A 5.8 GHz antenna with three loops stands on top of a 25 g indoor quadcopter. This part is the lower half of the loops: it joins their outer ends to the ground side of the feed. Datum: the stalk's centre line at its shoulder; angles from the stalk's width direction, starting at the craft's left and anticlockwise seen from above.
- The stalk is a strip of circuit board 0.8 mm thick, 5 mm wide up to the shoulder. Above that a tongue 2.6 mm wide, plated on both faces, goes on for 2.5 mm.
- Three loop feet, each 0.8 x 1.3 mm with the long side roughly round the circle, come down on this part's upper face at radius 13.3 mm, at -25.6, 94.4 and 214.4 degrees. They are soldered there.
- The part must find its own angle on the stalk before soldering.
- It carries the loops through falls, also upside down.
- Yearly need: 30,000.

Everything this part touches lies in one plane, so it can be a flat stamping, with slot and outline cut in one stroke. Brass C260 conducts, solders and stamps well, and gold plating keeps it solderable. At 0.4 mm thick it stands handling and can be bent straight after a knock.

The hub has a slot of 2.8 x 0.9 mm. It goes over the 2.6 x 0.8 mm tongue and rests on the shoulder, where solder joins it to the plated faces. The slot's corners are rounded to 0.1 mm, and must not be rounder: at 0.2 mm they would leave the tongue's square edges only 0.06 mm of play in width and 0.05 mm in thickness, and a board may be 10% over, 0.88 mm thick. At 0.1 mm a 0.88 mm board goes in, and on a 0.8 mm one the part can turn by only about 2 degrees either way before any solder flows.

The slot does not tell which way round the part goes. It also fits half a turn round, with the pads 60 degrees off the feet, and upside down, with the pads 9 or 51 degrees off. The tongue is the same all four ways, so no slot can refuse the wrong ones. A dot 0.5 mm wide and 0.1 mm deep, pressed into the upper face 1.8 mm to the rear of the centre, therefore shows the right one: the eye picks the way by the dot, and the slot then sets the angle. The part goes on with the dot up and to the rear of the stalk, and is soldered only when all three feet lie on pads.

Three arms, 0.8 mm wide like the feet they meet, run out to 13.3 mm. Each ends in a pad 1.2 mm long and 1.6 mm wide. That leaves a margin of 0.1 to 0.2 mm round the foot for a solder fillet. Of errors of angle it covers only about half a degree: 2 degrees shift a pad by 0.5 mm, and its foot then hangs over by nearly 0.4 mm. The 0.9 mm left on the pad still solders, but the part should first be turned within its play until the pads lie squarely under the feet. Rounded inner corners at the hub keep the arms from cracking where they bend most.

CAD program (build123d, mm):

```python
"""Antenna base."""

from math import cos, radians, sin
from build123d import *

PCB_T = 0.8
TONGUE_W = 2.6
LOBES = 3
STRIP_T = 0.4
STRIP_W = 0.8
ANTENNA_TURN = -18
LOBE_TILT = 34
LOBE_REACH = 13.2
ROOT_Y = 2.0
FOOT_L = 1.3
HUB_GAP = 2.5
BASE_HUB_R = 2.6
HUB_PLAY, HUB_SLOT_R = 0.1, 0.1  # play and largest corner radius of the slot for the stalk's tongue
DOT_D, DOT_DEPTH, DOT_Y = 0.5, 0.1, 1.8  # the dot goes up and to the rear of the stalk
LOBE_DROP = (HUB_GAP - STRIP_T) / sin(radians(LOBE_TILT))  # along the lobe, down to its foot
FOOT_Y = ROOT_Y - LOBE_DROP * cos(radians(LOBE_TILT))


def rounded(corners, plane=Plane.XY):
    """A polygon; a third number is the radius of that corner."""
    area = sum(a[0] * b[1] - a[1] * b[0] for a, b in zip(corners, corners[1:] + corners[:1]))
    face = Face(Wire.make_polygon([c[:2] for c in (corners if area > 0 else corners[::-1])]))
    for x, y, r in (c for c in corners if len(c) == 3):
        face = face.fillet_2d(r, [face.vertices().sort_by_distance((x, y, 0))[0]])
    return plane * face


def both_sides(half):
    return half + [(-c[0], *c[1:]) for c in reversed(half)]


def hub_slot(width):
    """Corners of a slot for that width of the stalk."""
    x, y = width / 2 + HUB_PLAY, (PCB_T + HUB_PLAY) / 2
    return both_sides([(x, -y, HUB_SLOT_R), (x, y, HUB_SLOT_R)])


def antenna_base_outline():
    """Corners of a hub with three arms; each ends in a pad under a lobe's foot."""
    tip = Vector(LOBE_REACH, FOOT_Y - FOOT_L / 2)
    reach, h = tip.length, STRIP_W / 2
    turn = ANTENNA_TURN + Vector(1, 0).get_signed_angle(tip, Vector(0, 0, 1))
    arm = [(BASE_HUB_R + 0.6, -h, 0.8), (reach - 0.9, -h, 0.2), (reach - 0.6, -0.8, 0.2), (reach + 0.6, -0.8, 0.3)]
    arm += [(x, -y, r) for x, y, r in reversed(arm)]
    arm += [((BASE_HUB_R + 0.4) * cos(radians(60)), (BASE_HUB_R + 0.4) * sin(radians(60)), BASE_HUB_R)]
    return [(*tuple(Vector(x, y).rotate(Axis.Z, turn + k * 360 / LOBES))[:2], r) for k in range(LOBES) for x, y, r in arm]


with BuildPart() as part:
    extrude(rounded(antenna_base_outline()), STRIP_T)
    extrude(rounded(hub_slot(TONGUE_W)), STRIP_T, mode=Mode.SUBTRACT)
    # dot pressed into the upper face
    with Locations((0, DOT_Y, STRIP_T)):
        Cylinder(DOT_D / 2, DOT_DEPTH, align=(Align.CENTER, Align.CENTER, Align.MAX), mode=Mode.SUBTRACT)

result = part.part
```
